Please design the foot that holds a robot arm to its stand. Take the stand's surface as datum.

Below: four M8 bolts on a 132 mm circle at 0, 90, 180 and 270°, and two 8 mm pins on the same circle at 45 and 225°. Above, at 17.7 mm: the first joint, 116 mm across, with a 89.92 mm pilot reaching 4.2 mm down. Ten M4 screws on a 100 mm circle hold it. They stand 30° apart with two opposite places empty, and reach 8.5 mm in. A radial M3 screw, 2.6 mm below that face and in line with an empty place, locks it.

An 8 mm cable comes in from the side through a sleeve for a 10 mm hole. Inside it needs a saddle clamp (two M3, 17 mm apart) and two M3 earthing points. The arm tilts the foot with up to 257 N m in an emergency stop. Workshop dust and splashes; 3,000 a year.

The foot joins two bolt circles in 17.7 mm of height and lets a cable in between them. At 3,000 a year I turn it from 6061-T6 bar, mill it, and anodise it with the earthing points masked.

A 90 mm bore takes the pilot and leaves a ring 13 mm wide up to the 116 mm hub, enough for M4 threads 10.5 mm deep. The flange spreads to 149 mm for the M8 bolts, whose seats are milled down to 10 mm. At 257 N m the bolts see about 257 / (2 × 0.066) = 1.9 kN.

The cable enters at 135°, between two bolts and clear of the pins. I turn the joint's pattern so that its radial screw sits at 120°. The cable hole then passes midway between that screw and the nearest M4, with about 6 mm of metal to the M4.

Inside, a ledge 4 mm thick carries the clamp and earthing threads, and the cable lies on it. The middle is thinned to 2 mm.

CAD program (CadQuery, mm):

```python
"""Base flange."""

from math import cos, radians, sin
import cadquery as cq

SHOULDER_HEIGHT = 89.2
PITCH = {2: 0.4, 2.5: 0.45, 3: 0.5, 4: 0.7, 6: 1}
LEAD_IN = 0.4
PORT_SCREW_AT = 2.6

LARGE_R, LARGE_OUT = 58, 71.5
SCREW, COUPLINGS, COUPLING_R, PORT_SCREW = 4, 10, 50, 16
PORT_R, PORT_THREAD = 45, 10.5
COUPLING_ANGLES = [360 / (COUPLINGS + 2) * k + side for side in (0, 180) for k in range(1, COUPLINGS // 2 + 1)]

BASE_R, BASE_RIM, BASE_TOP_R, BASE_TOP = 74.5, 11, 71, 14.5
BASE_HIGH = SHOULDER_HEIGHT - LARGE_OUT
BASE_BOLT_R, BASE_BOLT, BASE_PAD, BASE_PAD_WIDE, BASE_PAD_FROM, BASE_PAD_CORNER = 66, 8.5, 10, 28, 58.5, 4.5
BASE_FLOOR, BASE_LEDGE, BASE_LEDGE_R, BASE_PIN, BASE_PIN_DEEP = 2, 4, 32, 8, 7
BASE_SCREW_ANGLE, BASE_SCREW_SPOT, BASE_SCREW_SEAT = 120, 8, -0.2
INLET_ANGLE = 135
INLET_FACE = 70
INLET_HOLE = 10
INLET_SPOT = 16
ARM_CABLE = 8
INLET_Z = BASE_LEDGE + ARM_CABLE / 2
CLAMP_R = 36
CLAMP_SCREWS = 17
EARTH_ANGLE = 205
SCREEN_ANGLE = 178


def around(r, angles):
    return [(r * cos(radians(a)), r * sin(radians(a))) for a in angles]


def turned(body, angle):
    return body.rotate((0, 0, 0), (0, 0, 1), angle)


def drill_depth(depth, pitch):
    return depth + 1.5 * pitch + 0.1


base_section = [
    (0, 0), (BASE_R - LEAD_IN, 0), (BASE_R, LEAD_IN), (BASE_R, BASE_RIM),
    (BASE_TOP_R, BASE_TOP), (LARGE_R, BASE_TOP), (LARGE_R, BASE_HIGH),
    (PORT_R + LEAD_IN, BASE_HIGH), (PORT_R, BASE_HIGH - LEAD_IN), (PORT_R, BASE_LEDGE),
    (BASE_LEDGE_R + LEAD_IN, BASE_LEDGE), (BASE_LEDGE_R, BASE_LEDGE - LEAD_IN),
    (BASE_LEDGE_R, BASE_FLOOR), (0, BASE_FLOOR),
]

# the seat of one mounting bolt, with sloping sides
ramp = BASE_TOP - BASE_PAD
pad = (
    cq.Workplane("XY", origin=(BASE_PAD_FROM + 15, 0, BASE_PAD))
    .rect(30, BASE_PAD_WIDE)
    .extrude(ramp)
    .edges("|Z")
    .fillet(BASE_PAD_CORNER)
)
slopes = (
    cq.Workplane("YZ", origin=(BASE_PAD_FROM + ramp, 0, 0))
    .polyline([
        (-BASE_PAD_WIDE / 2, BASE_PAD),
        (BASE_PAD_WIDE / 2, BASE_PAD),
        (BASE_PAD_WIDE / 2 + ramp, BASE_TOP),
        (-BASE_PAD_WIDE / 2 - ramp, BASE_TOP),
    ])
    .close()
    .extrude(20)
)
pad = pad.union(slopes)
for y in (-BASE_PAD_WIDE / 2, BASE_PAD_WIDE / 2):
    corner = cq.Solid.makeCone(0, ramp, ramp, cq.Vector(BASE_PAD_FROM + ramp, y, BASE_PAD), cq.Vector(0, 0, 1))
    pad = pad.union(cq.Workplane(obj=corner))

base = cq.Workplane("XZ").polyline(base_section).close().revolve(360, (0, 0, 0), (0, 1, 0))
for angle in (0, 90, 180, 270):
    base = base.cut(turned(pad, angle))
base = base.cut(
    cq.Workplane("XY").polarArray(BASE_BOLT_R, 0, 360, 4).circle(BASE_BOLT / 2).extrude(BASE_HIGH)
)

# locating pins of the stand
base = base.cut(
    cq.Workplane("XY").polarArray(BASE_BOLT_R, 45, 360, 2).circle(BASE_PIN / 2).extrude(BASE_PIN_DEEP)
)

# ring of threads that takes the joint
base = (
    base.copyWorkplane(cq.Workplane("XY", origin=(0, 0, BASE_HIGH)))
    .pushPoints(around(COUPLING_R, [BASE_SCREW_ANGLE + a for a in COUPLING_ANGLES]))
    .cboreHole(SCREW - PITCH[SCREW], SCREW, PORT_THREAD, drill_depth(PORT_THREAD, PITCH[SCREW]))
)

# the hole of the radial screw that clocks and locks the joint
port_screw = cq.Workplane("YZ", origin=(LARGE_R + BASE_SCREW_SEAT, 0, BASE_HIGH - PORT_SCREW_AT))
base = base.cut(turned(port_screw.circle(1.5).extrude(-PORT_SCREW), BASE_SCREW_ANGLE))
# way to the radial screw
base = base.cut(turned(port_screw.circle(BASE_SCREW_SPOT / 2).extrude(BASE_R - LARGE_R + 1), BASE_SCREW_ANGLE))

inlet = cq.Workplane("YZ", origin=(INLET_FACE, 0, INLET_Z))
base = base.cut(turned(inlet.rect(INLET_SPOT, 2 * BASE_HIGH).extrude(10), INLET_ANGLE))
base = base.cut(turned(inlet.circle(INLET_HOLE / 2).extrude(-(INLET_FACE - PORT_R + 1)), INLET_ANGLE))

clamp = (
    cq.Workplane("XY")
    .pushPoints([(CLAMP_R, -CLAMP_SCREWS / 2), (CLAMP_R, CLAMP_SCREWS / 2)])
    .circle(1.5)
    .extrude(BASE_LEDGE)
)
base = base.cut(turned(clamp, INLET_ANGLE))
base = base.cut(
    cq.Workplane("XY")
    .pushPoints(around(CLAMP_R, [EARTH_ANGLE, SCREEN_ANGLE]))
    .circle(1.5)
    .extrude(BASE_LEDGE)
)

result = base
```
